Emergency stop button of a robotic mower, struck with the palm. Datum: its centre on the console's top face, x along the mower, z up, mm.

- Travel 5 down, ending on the console at z = 0.
- A surrounding plinth, fitted afterwards from above, guides it: opening 39.6 × 96.6 (x, y) from z = 7 to 17. At each end is a slot 10 wide, reaching y = ±51, closed above at z = 14.5.
- Two coil springs at y = ±16, 7.9 inside, 31 high at rest, pushing 11 N together, 18 N when pressed.
- It carries two disc magnets, 10 × 4, upright at y = ±35, centres at z = -3.5, faces toward ±x. Sensors read them through closed wells of the console: 6.9 × 15.8 inside, from z = -16 to 7.
- A press on either end must work without jamming.
- Sun and rain. 20,000 a year.

A palm lands anywhere on a button 96 long, so jamming is the main risk. The plinth guides only 10 of its height. I use the two magnet carriers as guides too: stems of 6.4 × 12.8 run down to z = -9, which makes the guided length 26. They fit their wells closely along x and loosely along y, so the button may rock when one end is struck and still go down.

Each stem ends in a slot 4.25 wide, in which the magnet stands upright. At full travel the stem is still 2 above the well's floor.

Two tabs at each end stand 2.5 proud and meet the roof of the plinth's slots. They hold the button against its springs. At the bottom the rim lands on the console, so a hard blow goes there and not into the stems.

Short spigots centre the springs under the roof. The cap is a 2 mm shell moulded in ASA for sun, with bevelled edges.

The model, in FreeCAD:

```python
"""Stop button, drawn at rest. Here z counts from the ground: the console's top face, the brief's z = 0, lies at z = 206."""

import math
import FreeCAD as App
import Part
from FreeCAD import Vector

SIDES = (-1, 1)
DRAFT = 1.0
LEAST_DRAFT = 0.55
MAGNET_D, MAGNET_H, MAGNET_SEAT = 10, 4, 10.2
STOP_SIZE = (39, 96)
STOP_Z = (211, 233, 239)
PLINTH_Z = 223
PLINTH_SLOT = 10
STOP_TAB = 2.5
STOP_SPRING_Y = 16
STOP_MAGNET_Y = 35
STOP_MAGNET_Z = 202.5
STOP_STEM = (6.4, 12.8)
STOP_STEM_Z = 197


def tan(degrees):
    return math.tan(math.radians(degrees))


def both(corners):
    """A right half and its mirror image, as one closed outline."""
    return corners + [(c[0], -c[1], *c[2:]) for c in corners[::-1]]


def centred(size, r=0):
    return both([(-size[0] / 2, size[1] / 2, r), (size[0] / 2, size[1] / 2, r)])


def outline(corners, z, grow=0.0):
    """The wire round convex (x, y, corner radius) at height z, grown outward on every side."""
    points = [Vector(c[0], c[1], z) for c in corners]
    turn = 1 if sum(a.cross(b).z for a, b in zip(points, points[1:] + points[:1])) > 0 else -1
    ends, edges = [], []
    for k, p in enumerate(points):
        a = (p - points[k - 1]).normalize()
        b = (points[(k + 1) % len(points)] - p).normalize()
        p = p + (a + b).cross(Vector(0, 0, turn)) * (grow / (1 + a.dot(b)))
        r = corners[k][2] + grow if len(corners[k]) > 2 and corners[k][2] else 0
        back = r * abs(a.cross(b).z) / (1 + a.dot(b))
        middle = p + (b - a).normalize() * (r / math.sqrt((1 + a.dot(b)) / 2) - r)
        ends.append((p - a * back, middle, p + b * back, r))
    for (start, middle, end, r), after in zip(ends, ends[1:] + ends[:1]):
        if r:
            edges.append(Part.Arc(start, middle, end).toShape())
        edges.append(Part.LineSegment(end, after[0]).toShape())
    return Part.Wire(edges)


def frustum(*levels):
    """The ruled solid through (outline, z) or (outline, z, grow)."""
    return Part.makeLoft([outline(*level) for level in levels], True, True)


def prism(corners, z0, z1, draft):
    """An outline extruded from z0 up to z1, narrowing by the draft on its way."""
    return frustum((corners, z0), (corners, z1, -(z1 - z0) * tan(draft)))


def post(x, y, z0, z1, d, draft):
    """A boss or core pin of diameter d at z0, widening by the draft toward z1."""
    return Part.makeCone(d / 2, d / 2 + (z1 - z0) * tan(draft), z1 - z0, Vector(x, y, z0))


(z0, z1, z2), (x, y), wall = STOP_Z, STOP_SIZE, 2


def cap(x, y, cut):
    return both([(-x / 2, y / 2 - cut), (cut - x / 2, y / 2), (x / 2 - cut, y / 2), (x / 2, y / 2 - cut)])


def room(foot, wall):
    return frustum(
        (cap(x, y, 3), foot, -wall),
        (cap(x, y, 3), z1 - wall / 2, -0.3 - wall),
        (cap(x - 10 - 0.75 * wall, y - 18 - 0.75 * wall, 2), z2 - wall),
    )


# a hollow stem, with a slot at its end in which the magnet stands
r, seat = MAGNET_SEAT / 2, STOP_MAGNET_Z + MAGNET_D / 2
profile = outline([(-r - 0.1, STOP_STEM_Z), (r + 0.1, STOP_STEM_Z), (r, seat, r - 0.3), (-r, seat, r - 0.3)], -MAGNET_H)
slot = Part.Face(profile).extrude(Vector(0, 0, 2 * MAGNET_H))
slot.rotate(Vector(0, 0, 0), Vector(1, 1, 1), 120)  # x to y, y to z, z to x
slot = slot.common(prism(centred((MAGNET_H + 0.25, STOP_STEM[1])), STOP_STEM_Z, seat + 1, 0.6))
stem = prism(centred(STOP_STEM, 1), STOP_STEM_Z, z2, -LEAST_DRAFT)
stem = stem.cut(slot).cut(prism(centred((MAGNET_H - 0.1, 8.4), 0.8), STOP_MAGNET_Z, z2, 0.6))

button = frustum((cap(x, y, 3), z0), (cap(x, y, 3), z1, -0.3), (cap(x - 10, y - 18, 2), z2))
tab = prism(centred((2.2, y + 2 * STOP_TAB)), z0, PLINTH_Z - 2.5, DRAFT)
button = button.multiFuse([tab.translated(Vector(side * (PLINTH_SLOT / 2 - 1.4), 0, 0)) for side in SIDES])  # tabs
button = button.cut(room(z0, wall))
for side in SIDES:
    button = button.fuse(stem.translated(Vector(0, side * STOP_MAGNET_Y, 0)).common(room(STOP_STEM_Z - 1, wall / 2)))
# spring spigots
for side in SIDES:
    spigot = post(0, side * STOP_SPRING_Y, z2 - 8, z2 - 1, 7, 2)
    button = button.fuse(spigot.cut(post(0, side * STOP_SPRING_Y, z2 - 8, z2 - wall, 4.6, -2)))

result = button.removeSplitter()
Part.show(result)
```
